Design the plate that grips a caulking gun's rod and carries it forward at each squeeze. Datum: the rod's axis and the plate's rear face at rest.

The rod is 8 mm, hardened and dry; count on a friction coefficient of 0.15. A 6 mm cross pin pushes the rear face forward with up to 1,500 N, 17.8 mm below the axis at first and 15.6 mm at the end of a 6.1 mm stroke. A spring, 12 mm outside and 9.6 mm inside, pushes the plate back from the front. At rest the rod must slide back through freely. For that there is a fixed flat ring, 8.2 to 12 mm in diameter, 5.5 mm behind the datum face.

Room: 15 mm above the axis, 20 mm below, and 18 mm forward including the stroke. From 8 mm below the axis downward the plate runs between cheeks 12 mm apart. 100,000 a year.

The plate grips by cocking, so the length of its bore decides whether it holds. I relieve the 8.12 mm bore to a 3.5 mm land. Cocked by 1.9°, its edges bite 3.8 mm apart, and the plate locks from a friction of 3.8 / (2 x 15.6) = 0.12. A 7.5 mm land would need 0.24 and slip.

At rest even a slight tilt would grip the rod. Two horns, 5.5 mm long, one on each side of the rod, therefore stand on the fixed ring and keep the plate square.

The foot is 11 mm wide to run between the cheeks, and 8.5 mm thick; at its root it bends at about 120 MPa. Outline, horns and stepped bore all lie along one axis, which suits pressed and sintered steel, sized and then hardened for the biting edges. A cone behind the land backs its rear edge and leads the rod in.

The part in CadQuery (millimetres):

```python
"""Drive plate. The drive pin pushes its foot; it cocks, and the edges of its land bite the rod and carry it forward."""

from math import cos, radians, sin, sqrt
import cadquery as cq

PIVOT = (-37.2, -26.1)
CRANK = 10.5
CRANK_ANGLE = 38
DRIVE = (PIVOT[0] - CRANK * sin(radians(CRANK_ANGLE)), PIVOT[1] + CRANK * cos(radians(CRANK_ANGLE)))
PIN_D = 6
PLATE_X, PLATE_T, PLATE_BORE = DRIVE[0] + PIN_D / 2, 8.5, 8.12
PLATE_SIDE = [(9.5, 12.3, 6), (9.5, -3.8, 3), (5.5, -7.4, 2), (5.5, -19.3, 1.5)]
PLATE_LAND, PLATE_RELIEF_D, PLATE_CHAMFER = 3.5, 9.5, 1
HORN_D, HORN_H, GUIDE_FACE = 14, 6.5, -46.2
HORN_L = PLATE_X - GUIDE_FACE


def plate_body():
    corners = PLATE_SIDE + [(-y, z, r) for y, z, r in reversed(PLATE_SIDE)]
    body = cq.Workplane("XY").polyline([c[:2] for c in corners]).close().extrude(PLATE_T)
    for y, z, r in corners:
        body = body.edges("|Z").edges(cq.selectors.NearestToPointSelector((y, z, PLATE_T / 2))).fillet(r)
    return body


def plate_horns():
    """A rib across the plate's back; the relief parts it into the two horns."""
    r, h = HORN_D / 2, HORN_H / 2
    x = sqrt(r**2 - h**2)
    return (
        cq.Workplane("XY")
        .moveTo(-x, -h)
        .lineTo(x, -h)
        .threePointArc((r, 0), (x, h))
        .lineTo(-x, h)
        .threePointArc((-r, 0), (-x, -h))
        .close()
        .extrude(-HORN_L)
        .edges("|Z")
        .fillet(1.5)
    )


def plate_core(bore, reach):
    """The land's bore, and behind it the relief, whose cone leads the rod in."""
    r, land = PLATE_RELIEF_D / 2, PLATE_T - PLATE_CHAMFER - PLATE_LAND
    cone = land - r + PLATE_BORE / 2
    return (
        cq.Workplane("XZ")
        .polyline([(0, -reach), (r, -reach), (r, cone), (bore / 2, cone + r - bore / 2), (bore / 2, reach), (0, reach)])
        .close()
        .revolve(360, (0, 0), (0, 1))
    )


horn_root = cq.selectors.BoxSelector(
    (-HORN_D / 2 - 0.1, -HORN_H / 2 - 0.1, -0.1), (HORN_D / 2 + 0.1, HORN_H / 2 + 0.1, 0.1)
)

plate = (
    plate_body()
    .union(plate_horns())
    .edges(horn_root)
    .fillet(0.6)
    .cut(plate_core(PLATE_BORE, PLATE_T))
    .faces(">Z")
    .edges(cq.selectors.NearestToPointSelector((0, 0, PLATE_T)))
    .chamfer(PLATE_CHAMFER)
)

result = plate
```
